An airlock door is drawn onto its gasket by a roller latch, which pulls against a hook-shaped keeper. This part carries the keeper on the wall. Datum: midway between two wall studs; x points away from the door, z off the wall.

- The studs are M5, at y = ±27 mm.
- The keeper's foot covers x = 20 to 31 mm and y = ±14 mm, and is joined permanently.
- The latched glass must be set to stand 1 mm off its seat. Moving the keeper 1 mm in x moves the latch pivot 1.3 mm in z; the pivot needs ±3 mm.
- The roller pushes with 520 N at x = 12, z = 63 mm: 415 N along x and 313 N off the wall.
- One wall ends in a corner at x = 36 mm, which the part may not pass at any setting.
- It is wiped daily with mild disinfectant.
- 200 a year.

The hard part is the tipping load, since the roller pushes 63 mm above the wall. About the plate's outer edge, the two studs together hold (415 x 63 + 313 x 21.5)/33.5 = 980 N. At the keeper's foot that bends the 74 mm wide plate with 980 x 20 = 19,600 N mm. In 4.76 mm stainless 304 this gives 70 MPa; in 1.9 mm sheet it would be about 440 MPa, and the plate would yield.

Two slots, 5.3 mm wide with 5 mm between end centres, let the plate slide ±2.5 mm. That moves the pivot ±3.3 mm. The 415 N acts along the slots, so friction alone holds it: at 0.2, each stud needs about 1.2 kN of preload.

The plate is 44 mm long and ends 33.5 mm from the studs, so at full setting it just reaches the corner. That still leaves 2.5 mm beyond the foot for a weld. It is a flat laser blank, tumbled, then passivated after welding.

The model, in OpenSCAD:

```openscad
// Keeper plate. It is slid in its slots until the latched pane stands 1 off its seat.
// The origin is on the wall, at the middle of the door opening; the brief's datum, midway between the studs, is at x = 196.

$fn = 96;

PLATE_T = 4.76;
PIVOT_X = 186;
KEEPER_SET = 2.5;
PLATE_SIZE = [44, 74];
CORNER_R = 4;
SLOT_W = 5.3;
KEEPER_STUDS = [for (y = [-27, 27]) [PIVOT_X + 10, y]];
eps = 0.01;

module rounded_rectangle(size, r) {
    offset(r = r)
        square([size.x - 2 * r, size.y - 2 * r], center = true);
}

module slot(centers, width) {
    hull()
        for (x = [-centers / 2, centers / 2])
            translate([x, 0])
                circle(d = width);
}

module plate() {
    difference() {
        translate([PIVOT_X + 21.5, 0, 0])
            linear_extrude(height = PLATE_T)
                rounded_rectangle(PLATE_SIZE, CORNER_R);

        for (p = KEEPER_STUDS)
            translate([p.x, p.y, -eps])
                linear_extrude(height = PLATE_T + 2 * eps)
                    slot(2 * KEEPER_SET, SLOT_W);
    }
}

plate();
```
